A painting robot's swivel carries a lug that ends its turn in both directions by running a polyurethane buffer against a fixed block. The lug is joined to the upright outer face of a steel bar, 220 mm wide and 40 mm high; measured from the middle of that face's lower edge, the buffers' common axis lies 43 mm down and 24 mm out, level and along the bar, and their seats are 70 mm apart. Each buffer is 40 mm across with an M8 stud 12 mm long, a stalled drive presses 6.5 kN on either one, and 300 lugs a year are needed for booths with solvent mist.

The lug has to hang below its bar and take a sideways push at its lower end. I mill it from a block of S235, which welds well to a steel bar.

It is 70 mm wide, so its two sides are the buffers' seats. It stands 64 mm out from the bar's face and reaches 65 mm below the bar, so each 40 mm buffer bears on solid metal all round. Where it leaves the bar, the push bends it with 6.5 kN × 43 mm = 280 N·m. Over a section of 64 × 70 mm that is about 5 MPa, so the weld matters more than the lug. The back therefore also runs 35 mm up the bar's face, to give the weld length on both sides.

Each side has an M8 thread 16 mm deep for the 12 mm stud, with solid metal left between the two holes. The upper outer edge slopes, and the outer corners are rounded.

The part in FreeCAD (millimetres):

```python
"""Stop lug. The middle of the lower edge of the bar's outer face lies at (360, 0, 211); x points out from that face, y along the bar and z up."""

import FreeCAD as App
import Part
from FreeCAD import Vector

THREAD_PITCH = {3: 0.5, 4: 0.7, 5: 0.8, 6: 1, 8: 1.25, 10: 1.5, 12: 1.75, 16: 2, 20: 1.5, 24: 3, 32: 1.5}
TAP_DRILL = {3: 2.5, 4: 3.3, 5: 4.2, 6: 5, 8: 6.8, 10: 8.5, 12: 10.2, 16: 14, 20: 18.5, 24: 21, 32: 30.5}
STOP_Z = 168
LUG_W, LUG_X, BUFFER_AT = 70, 360, (384, STOP_Z)
BAR_Z = (211, 251)


def prism(points, start, end, r=0):
    """A polygon (x, z) extruded along y, its corners rounded by r, or by a point's third number."""
    corners = [Vector(p[0], start, p[1]) for p in points]
    body = Part.Face(Part.makePolygon(corners + corners[:1])).extrude(Vector(0, end - start, 0))
    for p in points:
        radius = p[2] if len(p) > 2 else r
        if radius:
            middle = Vector(p[0], (start + end) / 2, p[1])
            body = body.makeFillet(radius, [e for e in body.Edges if e.CenterOfMass.distanceToPoint(middle) < 0.01])
    return body


def tapped(at, inward, m, depth):
    """A blind thread, drilled three pitches deeper."""
    r, end = TAP_DRILL[m] / 2, depth + 3 * THREAD_PITCH[m]
    thread = Part.makeCylinder(m / 2, depth, at, inward)
    drill = Part.makeCylinder(r, end - depth, at + inward * depth, inward)
    tip = Part.makeCone(r, 0, 0.6 * r, at + inward * end, inward)
    return thread.fuse([drill, tip])


lug = prism([(LUG_X, BAR_Z[1] - 5, 0), (LUG_X, 146, 4), (424, 146), (424, 214, 10), (378, BAR_Z[1] - 5, 10)], -LUG_W / 2, LUG_W / 2, 14)
for side in (-1, 1):
    lug = lug.cut(tapped(Vector(BUFFER_AT[0], side * LUG_W / 2, BUFFER_AT[1]), Vector(0, -side, 0), 8, 16))

result = lug.removeSplitter()
Part.show(result)
```
